The electronics on top of a teaching robot need a housing that students can knock and lean over. Datum: the tower's axis and the top of a base tray of 205.6 mm radius. The tower is an equilateral triangle in plan, with one corner to the rear; its rounded corners reach 50.5 mm from the axis. The tower's two rear faces, with rivet heads, stand 30 mm from the axis, and the housing is lowered along them. Two pillars at 40.3 mm to each side, 6 mm behind the axis, end 80 mm up with M3 threads. Three more M3 nuts sit 10 mm up, facing outward at 203 mm radius, at the rear and 50 degrees to each side. Two connector panels face forward, swept back 13 degrees, their outer faces 10.8 mm ahead of the axis, measured square to each panel; each runs from 56.5 to 199.5 mm along its face and falls from 79 to 54 mm in height. They must stay accessible and their edges hidden. A 16 mm push button, 24 mm deep, goes on top. A 25 W computer inside, up to 42 mm high, needs warm air let out. 300 a year.

The housing needs a notch for the tower, two large openings, vents and a seat for the button, all in one skin. I mould it in PA6, 2.5 mm thick, which takes knocks. At 300 a year this large tool is hard to justify, but folded sheet would need many joints.

The outside has a 206 mm radius and 1 degree of draft, and the mould parts at the lower edge. The top is a shallow dome with a raised middle, about 89 mm above the tray at its highest. Seven slots, 2.2 mm wide, let warm air out there.

A shallow dish round the tower brings the skin down onto the pillars, where two M3 screws hold it. Three more go in from the side, through holes drilled after moulding. The openings follow the dome and lap the panels by at least 3 mm at the top and the inner end and 1 mm at the outer end, so the panels' edges stay hidden.

The button sits in a bowl with a level floor and a 16.2 mm hole, since the dome itself slopes.

The model, in CadQuery:

```python
"""Controller shell.

z counts from the ground: the top of the base tray lies at TRAY_TOP, 193.86. The robot's centre is the tower's axis, and the front faces -y.
"""

import cadquery as cq
from math import atan2, cos, degrees, hypot, radians, sin, sqrt, tan

THIN = 1.52
PLATE = 2.66
CLEAR = {3: 3.4, 4: 4.5, 5: 5.5, 6: 6.6}
DECK_TOP = 187
DECK_LOW = DECK_TOP - PLATE
SKIN, DRAFT, DOME_R = 2.5, 1, 730
SHELL_R, SHELL_APEX, RIDGE_APEX, SHELL_BLEND = 206, 280, 284, (2.5, 0.8)  # outside and inside
FACE_SWEEP = 13
FACE_AHEAD = 15
NOTCH_IN, NOTCH_BACK, HORN = 30.6, 53, ((46, -36), (55, -33), 57.5)
RIDGE = ((58, -10), (72, 215))
DISH, DISH_Y = (46.5, 92), -16
VENTS = (((0, 97), (0, 189)), ((16, 89), (19, 188)), ((31, 78), (37, 185)), ((44.5, 66), (54, 182)))
VENT_W = 2.2
OPENING_X, OPENING_BROW = (59.5, 198.5), 7.5
BUTTON_AT, BUTTON_Z, BUTTON_D = (127.5, 51), 264, 16
SHELL_SCREW_BEARINGS, SHELL_SCREW_UP = (130, 180, 230), 10
TRAY_LOW = DECK_LOW + 8
TRAY_TOP = TRAY_LOW + THIN
PILLARS, PILLAR_L = [(-40.3, 6), (40.3, 6)], 80
DISH_Z = TRAY_TOP + PILLAR_L + SKIN


def turned(point, angle):
    x, y = point
    return x * cos(radians(angle)) - y * sin(radians(angle)), x * sin(radians(angle)) + y * cos(radians(angle))


def upright(bearing, ahead):
    """An upright plane that faces a bearing, counted from the front, ahead of the robot's centre."""
    return cq.Plane(
        origin=(*turned((0, -ahead), bearing), 0),
        xDir=(*turned((1, 0), bearing), 0),
        normal=(*turned((0, -1), bearing), 0),
    )


def both_sides(points):
    """A closed outline from its right half."""
    return [*points, *((-x, y) for x, y in reversed(points))]


def dome_z(apex, r):
    return apex - DOME_R + sqrt(DOME_R**2 - r**2)


def dome(apex, radius=DOME_R):
    """All that lies under a spherical dome."""
    # the seam lies at the front, in the notch
    return cq.Workplane("XY", origin=(0, 0, apex - radius)).sphere(radius).rotate((0, 0, 0), (0, 0, 1), -90)


def drafted(points, low, high, angle=DRAFT):
    """A counterclockwise polygon raised from low to high; its sides lean in by the angle."""
    lean, up = (high - low) * tan(radians(angle)), cq.Vector(0, 0, 1)
    foot = [cq.Vector(x, y, low) for x, y in points]
    top = []
    for before, at, after in zip([foot[-1], *foot[:-1]], foot, [*foot[1:], foot[0]]):
        u, v = (at - before).normalized(), (after - at).normalized()
        top.append(at + up.cross(u + v) * (lean / (1 + u.dot(v))) + up * (high - low))
    sides = zip(foot, [*foot[1:], foot[0]], [*top[1:], top[0]], top)
    faces = [cq.Face.makeFromWires(cq.Wire.makePolygon(list(loop), close=True)) for loop in (foot, top, *sides)]
    return cq.Workplane(obj=cq.Solid.makeSolid(cq.Shell.makeShell(faces)))


def on_face(x, ahead):
    """A point by the controller's right face: x along it from the robot's centre, ahead toward the front."""
    return turned((x, -ahead), FACE_SWEEP)


def face_y(x, ahead):
    return (x * sin(radians(FACE_SWEEP)) - ahead) / cos(radians(FACE_SWEEP))


def by_tower(inradius, x=None, y=None):
    """A point on a line parallel to the tower's right rear face."""
    return (x, 2 * inradius - sqrt(3) * x) if y is None else ((2 * inradius - y) / sqrt(3), y)


def shell_body(outline, radius, inset):
    """A dome with a raised middle, over a plan with drafted sides. The top edges of both are blended."""
    (x0, y0), (x1, y1) = RIDGE
    height = 290 - TRAY_TOP
    rim = cq.Solid.makeCone(radius, radius - height * tan(radians(DRAFT)), height, cq.Vector(0, 0, TRAY_TOP))
    block = drafted(both_sides([*outline, (240, 240)]), TRAY_TOP, 290).intersect(cq.Workplane(obj=rim))
    ridge = drafted(both_sides([(x0 + 13 - inset, -50), (x0 + 13 - inset, y0), (x1 + 17 - inset, y1)]), 245, 290, 20)
    blend = SHELL_BLEND[inset > 0]
    wings = block.intersect(dome(SHELL_APEX - inset, DOME_R - inset)).faces("%SPHERE").edges().fillet(blend)
    middle = (
        block.intersect(ridge)
        .intersect(dome(RIDGE_APEX - inset, DOME_R - inset))
        .faces("%SPHERE")
        .edges()
        .fillet(blend)
    )
    return wings.union(middle)


def dish(grow, low):
    """The shallow recess round the tower."""
    return (
        cq.Workplane("XY", origin=(0, DISH_Y, low))
        .ellipse(DISH[1] + grow - 0.5, DISH[0] + grow - 0.5, rotation_angle=-90)
        .workplane(offset=12)
        .ellipse(DISH[1] + grow + 0.5, DISH[0] + grow + 0.5, rotation_angle=-90)
        .loft(ruled=True)
    )


def button_seat(grow):
    """A bowl with a level floor for the power button."""
    above = cq.Workplane("XY", origin=(*BUTTON_AT, BUTTON_Z - grow)).box(60, 60, 40, centered=(True, True, False))
    return cq.Workplane("XY", origin=(*BUTTON_AT, BUTTON_Z + 9)).sphere(14 + grow).intersect(above)


def shell_skin():
    """The outside, with the recesses round the tower and for the power button."""
    tip_in, tip_out, root = HORN
    outline = [
        by_tower(NOTCH_IN, y=NOTCH_BACK),
        by_tower(NOTCH_IN, x=tip_in[0]),
        tip_in,
        tip_out,
        (root, face_y(root, FACE_AHEAD)),
        on_face(240, FACE_AHEAD),
    ]
    return shell_body(outline, SHELL_R, 0).cut(dish(0, DISH_Z)).cut(button_seat(0))


def shell_holes():
    plan = cq.Workplane("XY", origin=(0, 0, 245))
    for (x0, y0), (x1, y1) in VENTS:
        for side in (1, -1) if x0 else (1,):
            dx, dy = side * (x1 - x0), y1 - y0
            plan = plan.moveTo(side * (x0 + x1) / 2, (y0 + y1) / 2).slot2D(hypot(dx, dy), VENT_W, degrees(atan2(dy, dx)))
    plan = plan.pushPoints(PILLARS).circle(CLEAR[3] / 2)
    plan = plan.pushPoints([BUTTON_AT]).circle(BUTTON_D / 2 + 0.1)
    return plan.extrude(45)


def brow(x0, x1, below):
    """Three points of an arc in a face of the controller that follows the dome."""
    return [(x, dome_z(SHELL_APEX, sqrt(x**2 + FACE_AHEAD**2)) - below) for x in (x0, (x0 + x1) / 2, x1)]


def shell_room():
    """The hollow, with the two openings for the connector panels."""
    root, inner = HORN[2] - SKIN, FACE_AHEAD - SKIN
    outline = [
        by_tower(NOTCH_IN + SKIN, y=NOTCH_BACK + SKIN),
        by_tower(NOTCH_IN + SKIN, x=44),
        (38, -14),
        (38, -35),
        (HORN[1][0] - SKIN, HORN[1][1] + SKIN),
        (root, face_y(root, inner)),
        on_face(240, inner),
    ]
    body = shell_body(outline, SHELL_R - SKIN, SKIN).cut(dish(SKIN, DISH_Z - SKIN)).cut(button_seat(SKIN))
    x0, x1 = OPENING_X
    start, middle, end = brow(x0 + 3, x1 - 2, OPENING_BROW)
    opening = (
        cq.Workplane(upright(FACE_SWEEP, FACE_AHEAD - 6))
        .moveTo(*start)
        .threePointArc(middle, end)
        .lineTo(x1, TRAY_TOP)
        .lineTo(x0, TRAY_TOP)
        .close()
        .extrude(9)
    )
    return body.union(opening).union(opening.mirror("YZ", (0, 0, 0)))


shell = shell_skin().cut(shell_room()).cut(shell_holes())
for bearing in SHELL_SCREW_BEARINGS:
    screw = (
        cq.Workplane(upright(bearing, SHELL_R - 6))
        .moveTo(0, TRAY_TOP + SHELL_SCREW_UP)
        .circle(CLEAR[3] / 2)
        .extrude(8)
    )
    shell = shell.cut(screw)

result = shell
```
